Design the front half of an AGV's body cover, 300 a year, with little money for tooling. Datum: floor under the centre, x forward, in mm.

- Below: a skirt with its top at z 75.5; sides 350 from the middle, end arc R485, corners R120. Behind: the rear cover, meeting at x 0.
- Fixing: M5 nuts at x 170 and 201, z 88, on both sides, in tabs leaning in 3°.
- Wheel surrounds: R120 about x 0, z 90.
- A separate end panel stands with a little play in an opening in the front, half width 301 at z 76 and 284 at z 168.
- A lidar at x 422, 50 square, looks out between z 196 and 232 over 270°. Wi-Fi antennas beside it reach z 174.
- A lift, R193 in front, rises through the top. A turning plate's underside is at z 263.
- It must come off without unplugging anything.

Vacuum forming needs only one simple form, which suits 300 large shells a year. 3 mm ABS lets the antennas work beneath it, and is painted white. That is the average wall after forming: the form, with its closed back, has about twice the area of its plan, so the sheet starts at 6 mm. The walls lean in 3°, and 20° above z 205, so the shell leaves its form.

The lidar shapes the top. The front deck lies at 184, 12 under its window and 7 over the antennas with the 3 mm wall deducted. Behind it a sloping prow rises to a roof at 244, under the turning plate. The prow's flat cheeks stand at 34°. At mid-window height, a ray 135° from straight ahead still passes them by about 15 mm at the body's edge.

A router then cuts the openings: R198 for the lift, 94 for the lidar, R120.5 at the wheels, and the end panel's window. Four 5.5 mm holes take the screws. The deck also has two shallow dimples. No fitting sits on the cover, so nothing is unplugged; once the turning plate is off, it lifts away.

The model, in CadQuery:

```python
"""Front cover."""

import math
import cadquery as cq

END_R, HALF_W, CORNER_R = 485, 350, 120  # the ends are arcs about the spin axis
CLEARANCE, SKIRT_TOP, DECK, SHOULDER, ROOF = 28, 76, 184, 205, 244
LEAN, SHOULDER_LEAN = 3, 20  # the walls lean in, and more above the shoulder
WALL, EDGE_R, SEAM = 3, 8, 1
PROW_FOOT, PROW_TOP, PROW_CHEEK = 273, 214, 34  # a cone between two flat cheeks
PROW_TOP_R, PROW_FOOT_R = 12, 4
LIDAR_X = 422
LIDAR_HOLE = 94
DIMPLE_Y, DIMPLE_D, DIMPLE_DEPTH = 130, 18, 2
FRONT_WINDOW = [(301, SKIRT_TOP), (284, 168)]  # half width and height at the panel's corners
WINDOW_X = 380
WINDOW_R = 3
BASE_T = 12
BASE_TOP = CLEARANCE + BASE_T
SIDE_X = (170, 201)
COVER_SCREW_Z = 88
ARCH_OUT = 120
ARCH_GAP = 0.5
WHEEL_D = 180
AXLE_Z = WHEEL_D / 2
GUARD_R = 186
GUARD_ROOM = 12
CLEAR = {3: 3.4, 4: 4.5, 5: 5.5, 6: 6.6, 8: 9, 10: 11, 12: 13}
SIDES = (-1, 1)


def tan(degrees):
    return math.tan(math.radians(degrees))


def cos(degrees):
    return math.cos(math.radians(degrees))


def sin(degrees):
    return math.sin(math.radians(degrees))


def polar(r, a):
    return r * cos(a), r * sin(a)


def facing(azimuth, radius, z, tilt=0):
    """A plane on the body's wall, looking outward; its x runs level and its y up."""
    return cq.Plane(
        origin=(*polar(radius, azimuth), z),
        xDir=(-sin(azimuth), cos(azimuth), 0),
        normal=(*polar(cos(tilt), azimuth), sin(tilt)),
    )


def turned(*profile):
    """A solid of revolution about z from (radius, z) corners."""
    return cq.Workplane("XZ").polyline(profile).close().revolve(360, (0, 0, 0), (0, 1, 0))


def corner_angle():
    """Where the end arc runs out, in degrees from the x axis."""
    return math.degrees(math.asin((HALF_W - CORNER_R) / (END_R - CORNER_R)))


def outline(inset, z):
    """The plan of the body, drawn in by inset."""
    a = corner_angle()
    r = CORNER_R - inset
    cx, cy = polar(END_R - CORNER_R, a)
    px, py = polar(END_R - inset, a)
    dx, dy = polar(r, (a + 90) / 2)
    mx, my = cx + dx, cy + dy
    side_y = HALF_W - inset
    return (
        cq.Workplane("XY", origin=(0, 0, z))
        .moveTo(px, -py)
        .threePointArc((END_R - inset, 0), (px, py))
        .threePointArc((mx, my), (cx, side_y))
        .lineTo(-cx, side_y)
        .threePointArc((-mx, my), (-px, py))
        .threePointArc((inset - END_R, 0), (-px, -py))
        .threePointArc((-mx, -my), (-cx, -side_y))
        .lineTo(cx, -side_y)
        .threePointArc((mx, -my), (px, -py))
        .close()
        .val()
    )


def wall_insets(z, under):
    """How far a surface that lies so far under the skin is drawn in at height z: as the lower wall, and as the wall above the shoulder."""
    return ((z - SKIRT_TOP) * tan(LEAN) + under / cos(LEAN),
            (SHOULDER - SKIRT_TOP) * tan(LEAN) + (z - SHOULDER) * tan(SHOULDER_LEAN) + under / cos(SHOULDER_LEAN))


def make_walls(under):
    crease = SHOULDER - under * (1 / cos(SHOULDER_LEAN) - 1 / cos(LEAN)) / (tan(SHOULDER_LEAN) - tan(LEAN))
    sections = [outline(max(wall_insets(z, under)), z) for z in (BASE_TOP, crease, ROOF + 25)]
    return cq.Workplane(obj=cq.Solid.makeLoft(sections, True))


def prow_section(z, under):
    slope = (PROW_FOOT - PROW_TOP) / (ROOF - DECK)
    r = PROW_FOOT - (z - DECK) * slope - under * math.hypot(1, slope)
    cheek_x, cheek_y = polar(r, PROW_CHEEK)
    run_x, run_y = polar(400, PROW_CHEEK + 90)
    tail_x, tail_y = cheek_x + run_x, cheek_y + run_y
    return (
        cq.Workplane("XY", origin=(0, 0, z))
        .moveTo(cheek_x, -cheek_y)
        .threePointArc((r, 0), (cheek_x, cheek_y))
        .lineTo(tail_x, tail_y)
        .lineTo(-600, tail_y)
        .lineTo(-600, -tail_y)
        .lineTo(tail_x, -tail_y)
        .close()
        .val()
    )


def make_decks(under):
    prow = cq.Solid.makeLoft([prow_section(DECK - under, under), prow_section(ROOF - under, under)], True)
    decks = (
        cq.Workplane("XY", origin=(0, 0, DECK - under))
        .rect(1400, 1400)
        .extrude(-DECK)
        .union(cq.Workplane(obj=prow))
    )
    for z, radius in ((ROOF - under, PROW_TOP_R - under), (DECK - under, PROW_FOOT_R + under)):
        decks = decks.edges(cq.selectors.BoxSelector((0, -400, z - 0.01), (400, 400, z + 0.01))).fillet(radius)
    return decks


def hull(under):
    """The body as one solid: its skin, or what lies so far under it."""
    walls, decks = make_walls(under), make_decks(under)
    skins = [solid.shells().val() for solid in (walls, decks)]

    def on_both(edge):
        middle = cq.Vertex.makeVertex(*edge.positionAt(0.5).toTuple())
        return all(skin.distance(middle) < 0.001 for skin in skins)

    body = walls.intersect(decks).edges().filter(on_both).fillet(EDGE_R - under)

    floor, depth = DIMPLE_D / 2 + under * tan(22.5), DIMPLE_DEPTH + under
    dimple = turned((0, -depth), (floor, -depth), (floor + depth + 1, 1), (0, 1))
    for side in SIDES:
        body = body.cut(dimple.translate((LIDAR_X, side * DIMPLE_Y, DECK)))
    return body


def window_corners(window):
    """A panel's opening as (y, z) corners; its sides run on down to z 40."""
    (y0, z0), (y1, z1) = window
    half = [(y0 + (y1 - y0) * (BASE_TOP - z0) / (z1 - z0), BASE_TOP), (y1, z1)]
    return half + [(-y, z) for y, z in reversed(half)]


def arch(side):
    """It is cut square to the opposite wall, on which the cover then lies."""
    r = ARCH_OUT + ARCH_GAP
    return (
        cq.Workplane(facing(90 * side, HALF_W, AXLE_Z, -LEAN))
        .moveTo(-r, -AXLE_Z)
        .lineTo(-r, 0)
        .threePointArc((0, r), (r, 0))
        .lineTo(r, -AXLE_Z)
        .close()
        .extrude(40, both=True)
    )


def cover_screws(side):
    wall = facing(90 * side, HALF_W - (COVER_SCREW_Z - SKIRT_TOP) * tan(LEAN), COVER_SCREW_Z, LEAN)
    return (
        cq.Workplane(wall)
        .pushPoints([(-side * x, 0) for x in SIDE_X])
        .circle(CLEAR[5] / 2)
        .extrude(5, both=True)
    )


front = (
    cq.Workplane("XY", origin=(SEAM / 2, 0, SKIRT_TOP))
    .box(600, 1000, 300, centered=(False, True, False))
)
shell = hull(0).cut(hull(WALL)).intersect(front)

window = (
    cq.Workplane("YZ", origin=(WINDOW_X - 44, 0, 0))
    .polyline(window_corners(FRONT_WINDOW))
    .close()
    .extrude(200)
    .edges("|X and >Z")
    .fillet(WINDOW_R)
)
shell = shell.cut(window)

for side in SIDES:
    shell = shell.cut(arch(side))

# the lift rises through here
lift = cq.Workplane("XY", origin=(0, 0, SHOULDER)).circle(GUARD_R + GUARD_ROOM).extrude(50)
shell = shell.cut(lift)

for side in SIDES:
    shell = shell.cut(cover_screws(side))

lidar = cq.Workplane("XY", origin=(LIDAR_X, 0, DECK)).circle(LIDAR_HOLE / 2).extrude(2 * WALL, both=True)
result = shell.cut(lidar)
```
